- Driven belt pulley on the hollow input of a robot's elbow reducer.
- Belt: 5 mm round-tooth (HTD), 9 mm wide. The motor's pulley has 25 teeth, and this one must turn at 5/6 of its speed.
- The reducer's input is the datum: an end face 42 mm across, a bore of 29 mm, and six M3 threads 4.5 mm deep on a 35.5 mm circle.
- A loose flange ring, 1.5 mm thick with a 29.2 mm bore, lies against each side of the pulley. One of them is between it and the reducer.
- A cable tube, 23.6 mm across, runs through the middle and must not be touched.
- Peak torque is about 2.2 N m with the reducer's losses, at up to 3,750 rpm.
- Closed, dry arm; little added inertia is wanted.
- Quantity: 300 a year.

A speed of 5/6 from 25 teeth asks for 30. That makes the pulley 46.6 mm across its tips. At 2.2 N m the belt pulls only about 92 N, so strength decides little and light 6061 will do.

The blank is turned and the teeth are milled, with 0.5 mm radii at their tips so that they don't cut the belt. It is 11 mm wide, which leaves the 9 mm belt a millimetre at each side between the loose flanges.

A spigot, 0.04 mm under the reducer's 29 mm bore, centres it. It is 4 mm long: 1.5 to pass the flange ring and 2.5 in the bore. The pulley's own bore is 26 mm, so the tube has 1.2 mm all round.

Six 3.4 mm holes let M3 × 18 screws clamp both rings and the pulley, with 4 mm in the threads. Each hole lies under a tooth, so about 2.1 mm of metal is left between it and the nearest tooth gaps.

CAD program (CadQuery, mm):

```python
"""Pulley of the elbow's reducer (J3). z = 0 is its face toward the reducer, whose end face lies at z = 1.5, past the flange ring."""

import math
import cadquery as cq

PLAY = 0.04
CLEARANCE = 3.4
PILOT = 2.5

# Reducer
reducer_bore = 29
in_pcd = 35.5

# HTD tooth form
pitch = 5
line = 0.57  # from the belt's land to its cords
half, deep = 1.65, 2.15  # half width, depth
corner = 0.5  # radius at the tips of a pulley's teeth

follower = 30
tip = follower * pitch / 2 / math.pi - line

# A large pulley hangs under z = 0; its spigot enters the reducer's input shaft.
thick = 11
wall = 1.5
flange_thick = 1.5
long = PILOT + flange_thick
spigot = (reducer_bore - PLAY) / 2
bore = reducer_bore / 2 - wall
profile = [
    (bore + 0.3, -thick),
    (tip - 0.3, -thick),
    (tip, -thick + 0.3),
    (tip, -0.3),
    (tip - 0.3, 0),
    (spigot, 0),
    (spigot, long - 0.4),
    (spigot - 0.4, long),
    (bore, long),
    (bore, -thick + 0.3),
]

grooves = (
    cq.Workplane("XY")
    .polarArray(tip - deep + half, 0, 360, follower)
    .circle(half)
    .extrude(thick, both=True)
)
teeth = (
    cq.Workplane("XY")
    .circle(tip)
    .extrude(thick, both=True)
    .cut(grooves)
    .edges("|Z")
    .fillet(corner)
)

wheel = (
    cq.Workplane("XZ")
    .polyline(profile)
    .close()
    .revolve(360, (0, 0, 0), (0, 1, 0))
    .intersect(teeth)
)

holes = (
    cq.Workplane("XY", origin=(0, 0, -thick))
    .polarArray(in_pcd / 2, 30, 360, 6)
    .circle(CLEARANCE / 2)
    .extrude(thick)
)

result = wheel.cut(holes)
```
